Please design the outer jaw that presses a pack of glass-fibre leaf springs against its steel seat. A vibratory feeder has one at each end of its two packs, and all four should be the same part, so we need 1,600 a year.

The leaves are 40 mm wide. Two M6 bolts, 18 mm apart across them, pull with 10 kN each, and their 10 mm heads bear directly on your part. The seat on the other side grips the leaves evenly about the bolts' line, over 13 mm of their length. The leaves must start to bend at the same place on both sides.

They bend both ways 100 times a second, with up to 390 N x 21.5 mm = 8.4 Nm at the clamp's edge. Webs 44 mm apart limit the width. Outward from the leaves there are 15 mm for plate and bolt heads, which are 6 mm high. The hall is dry.

The bolt heads set the material. A 10 mm head over a hole countersunk to 7 mm bears on 40 mm², so 10 kN gives 250 MPa. Mild steel would yield there and the preload would fade, so the plate is C45, which carries it.

It is 14 mm along the leaves with all four long edges rounded 0.5 mm. That leaves a 13 mm flat, which ends exactly opposite the seat's, so the leaves have the same free length whichever way they bend. The rounding also keeps a sharp edge from cutting their fibres. Across, the plate covers the full 40 mm of the leaves and stays 2 mm clear of each web.

It is 5 mm thick, and with the heads takes 11 of the 15 mm available. The two holes have only 0.2 mm of play on the bolts, which keeps the edges in line with the seat. Left plain, they would be too tight at the rim: the fillet under an M6 head may be 6.8 mm across, so the head could ride on the edge of a 6.2 mm hole and the preload would fade as that edge crushes. Both holes therefore have a countersink to 7 mm diameter, on both faces so that the plate fits either way round. Sawing from flat bar, drilling in a jig, countersinking the holes on both faces and rounding the four long edges with a 0.5 mm radius cutter is enough for so simple a shape. It is then blackened.

The part in FreeCAD (millimetres):

```python
"""Clamp plate."""

import FreeCAD as App
import Part
from FreeCAD import Vector

CLOSE = {5: 5.2, 6: 6.2}  # where the screw also locates
LEAF_W = 40
BOLT_PITCH = 18
SEAT = 14
EDGE_R = 0.5  # on seats and clamp plates, where the leaves bend over them
CLAMP_T = 5
COUNTERSINK_D = 7  # the fillet under an M6 head may be 6.8 across

plate = Part.makeBox(SEAT, LEAF_W, CLAMP_T, Vector(-SEAT / 2, -LEAF_W / 2, 0))

# the four long edges, along Y
long_edges = [e for e in plate.Edges if abs(e.Length - LEAF_W) < 1e-6]
plate = plate.makeFillet(EDGE_R, long_edges)

holes = [
    Part.makeCylinder(CLOSE[6] / 2, CLAMP_T + 2, Vector(0, y, -1))
    for y in (-BOLT_PITCH / 2, BOLT_PITCH / 2)
]
plate = plate.cut(holes)

# 90 degree countersinks on both faces, so that the plate fits either way round
countersinks = [
    Part.makeCone(COUNTERSINK_D / 2, COUNTERSINK_D / 2 - 1, 1, Vector(0, y, z), Vector(0, 0, inward))
    for y in (-BOLT_PITCH / 2, BOLT_PITCH / 2)
    for z, inward in ((0, 1), (CLAMP_T, -1))
]
plate = plate.cut(countersinks)

result = plate
Part.show(result)
```
